This cover closes the top of a camera drone's nose over a satellite receiver and a gimbal controller. Measured forwards from the front edge of the body's 3 mm top plate, it stands on a deck 45 mm wide and 50 mm long, 47.5 mm at the sides since its front edge is curved, whose face is 2 mm above the plate's underside. The deck has pilot holes for 2.2 mm screws at 42 mm, 18 mm either side of the middle, and a notch 20 mm wide in its first 10 mm, through which leads rise at 6.5 mm. The top plate is fitted after the cover. The controller, 30 x 20 mm, is centred at 22 mm and reaches 18.1 mm above the deck; the suspended plate under it is 34 mm wide and lies between 6 and 41 mm. The receiver, 22 x 22 x 8 mm, must lie flat above the controller with a clear view of the sky. Sun, dust and rotor wash act on the cover; 5,000 a year.

The receiver looks through the roof, so metal and carbon are out. ASA lets the signal pass and stands sunlight, and 5,000 a year justify a mould.

Inside, the roof is flat and 29.4 mm above the deck. That takes the 8 mm receiver, taped up there, and leaves 3.3 mm over the controller. Outside, the roof falls to both sides from a low ridge. The side walls are about 1.6 mm thick and lean inwards, so the cover leaves the mould without slides.

Two screws at the front are enough, because a tongue 16 mm wide at the back drops into the deck's notch and reaches 2.5 mm under the top plate. The screws pass through a 3 mm flange. The front corners above them are hollowed, so that a driver comes straight down.

The model, in CadQuery:

```python
"""Nose cover, drawn where it stands on the drone: forwards is -y and z is up.
The top plate's front edge is at y = -84 and its underside at z = 123; the deck's face is at z = 125."""

import cadquery as cq

PLATE_T = 3
ARM_T = 7
SHIM_T = 0.5  # self-adhesive film on the plates
ARM_GAP = ARM_T + 2 * SHIM_T
POST_L = 25
BOTTOM_Z = 84
BAY_Z = BOTTOM_Z + PLATE_T
BAY_H = ARM_GAP + PLATE_T + POST_L
TOP_Z = BAY_Z + BAY_H
BODY_X = 25
WALL = 1.6
DRAFT = 0.7
NOSE_TOP = 125
COVER_FLANGE, COVER_TOP, CROWN, COVER_BACK, COVER_FRONT = 3, 156, 1.8, -85, -131
COVER_SCREW, TONGUE = (18, -126), (16, 3.5)  # the cover's tongue hooks under the top plate
SIDES = (1, -1)


def section(z, x, back, front, r=2):
    corners = [(0, front), (x, front + 1.5), (x, back), (-x, back), (-x, front + 1.5), (0, front)]
    return (
        cq.Sketch()
        .polygon(corners)
        .vertices("<X or >X")
        .fillet(r)
        .reset()
        .vertices("<Y")
        .fillet(30)
        .reset()
        .moved(cq.Location((0, 0, z)))
    )


def scallop(side, wall):
    """The hollow corner that leans back from a screw to the roof."""
    x, y = COVER_SCREW
    start, end = foot - 2 * wall, COVER_TOP + CROWN
    return (
        cq.Workplane("XY", origin=(0, 0, start))
        .moveTo(side * (x + 0.6), y - 0.6)
        .circle(5 + wall)
        .workplane(offset=end - start)
        .moveTo(side * (x + 2.5), y + 1)
        .circle(8 + wall)
        .loft()
    )


foot, roof = NOSE_TOP + COVER_FLANGE, COVER_TOP - WALL

cover = (
    cq.Workplane("XY")
    .placeSketch(
        section(foot, 21.5, COVER_BACK - 0.5, COVER_FRONT + 0.5),
        section(COVER_TOP - 0.8, 19.5, -88.3, -124.5),
        section(COVER_TOP + CROWN + 0.4, 16.3, -91.5, -121.3),
    )
    .loft(ruled=True)
)

# the roof falls from a ridge
ridge = (
    cq.Sketch()
    .polygon(
        [
            (0, COVER_TOP + CROWN),
            (BODY_X, COVER_TOP - 0.8),
            (BODY_X, COVER_TOP + 2 * CROWN),
            (-BODY_X, COVER_TOP + 2 * CROWN),
            (-BODY_X, COVER_TOP - 0.8),
            (0, COVER_TOP + CROWN),
        ]
    )
    .vertices(">>X[1]")
    .fillet(40)
    .reset()
)
cover = cover.cut(
    cq.Workplane("XZ", origin=(0, COVER_BACK, 0)).placeSketch(ridge).extrude(COVER_BACK - COVER_FRONT)
)
for side in SIDES:
    cover = cover.cut(scallop(side, 0))

flange = (
    cq.Workplane("XY", origin=(0, (COVER_BACK + COVER_FRONT) / 2, NOSE_TOP))
    .placeSketch(cq.Sketch().rect(44, COVER_BACK - COVER_FRONT).vertices().fillet(2).reset())
    .extrude(COVER_FLANGE, taper=DRAFT)
)
cover = cover.union(flange)

room = (
    cq.Workplane("XY")
    .placeSketch(
        section(NOSE_TOP, 20.1, COVER_BACK - 1.9, COVER_FRONT + 1.2, 1),
        section(roof, 18, -89.8, -123.4, 1),
    )
    .loft(ruled=True)
)
for side in SIDES:
    room = room.cut(scallop(side, WALL))
room = room.faces(">Z").edges().fillet(WALL / 2)
cover = cover.cut(room)

holes = (
    cq.Workplane("XY", origin=(0, 0, NOSE_TOP))
    .pushPoints([(side * COVER_SCREW[0], COVER_SCREW[1]) for side in SIDES])
    .circle(2.4 / 2)
    .extrude(COVER_FLANGE)
)
cover = cover.cut(holes)

(w, reach), hook = TONGUE, TOP_Z - 0.1
tongue = (
    cq.Workplane("YX", origin=(0, COVER_BACK - WALL / 2, NOSE_TOP))
    .rect(WALL, w)
    .extrude(NOSE_TOP - (hook - WALL), taper=DRAFT)
)
lip = cq.Workplane("XY", origin=(0, COVER_BACK - 1, hook - WALL)).box(
    w - 0.2, reach + 1, WALL, centered=(True, False, False)
)
cover = cover.union(tongue).union(lip)

result = cover
```
